A robot's ankle tilts about two crossing axes, and this is the piece in the middle of it. Two pins point sideways into the shin's fork, and two point fore and aft into the foot. Each pin has a 12 mm journal for its bearing and, behind a shoulder, a land 13 mm long and 10.04 across that is pressed into this piece. The shoulders must stop 18.5 mm from the centre sideways and 19.5 fore and aft. The fork's inner faces lie at 19 and the foot's lugs at 20. The middles of the bearings lie at 24.5 sideways and 25.5 fore and aft. In a hard toe-off the joint carries 5 kN, half on each pin of an axis, and the direction of the load changes with every stride. Eighty a year.

The pins must not work loose under a load that keeps changing direction, and there is little room for metal round them. I choose 42CrMo4: with only 3 mm of wall round a 10 mm bore, stiff steel grips a pressed pin harder than aluminium would.

The shape is a plus, 37 by 39 mm and 16 thick, with arms 16 wide. It clears fork and lugs by 0.5 mm, and its end faces stop the pins' shoulders. Both bores run straight through and cross in the middle, so each pair of pins is in line from one setting. The bores are drilled and then reamed to 10 H7: a drill alone can cut 0.05 mm over size, and the pins have only 0.04 of press. Lead-ins start the pins. The inside corners have a 4.2 mm radius, which an ordinary end mill leaves. At the arm's root 2.5 kN acts 17.5 mm out: 44 N m on 621 mm³ gives about 70 MPa.

The model, in CadQuery:

```python
"""Ankle cross."""

import cadquery as cq

LEAD_IN = 0.4
FORK_IN = 19
LUG_IN = 20
CROSS_BORE = 10

a, b, arm = FORK_IN - 0.5, LUG_IN - 0.5, 8

cross = (
    cq.Workplane("XY")
    .box(2 * a, 2 * arm, 2 * arm)
    .union(cq.Workplane("XY").box(2 * arm, 2 * b, 2 * arm))
    .edges("|Z")
    .filter(lambda e: abs(e.Center().x) < arm + 0.1 and abs(e.Center().y) < arm + 0.1)
    .fillet(4.2)
)

cross = (
    cross
    .cut(cq.Workplane("YZ").circle(CROSS_BORE / 2).extrude(b, both=True))
    .cut(cq.Workplane("XZ").circle(CROSS_BORE / 2).extrude(b + 1, both=True))
)

# A lead-in at each end of the bores
result = cross.faces("<X or >X or <Y or >Y").edges("%CIRCLE").chamfer(LEAD_IN)
```
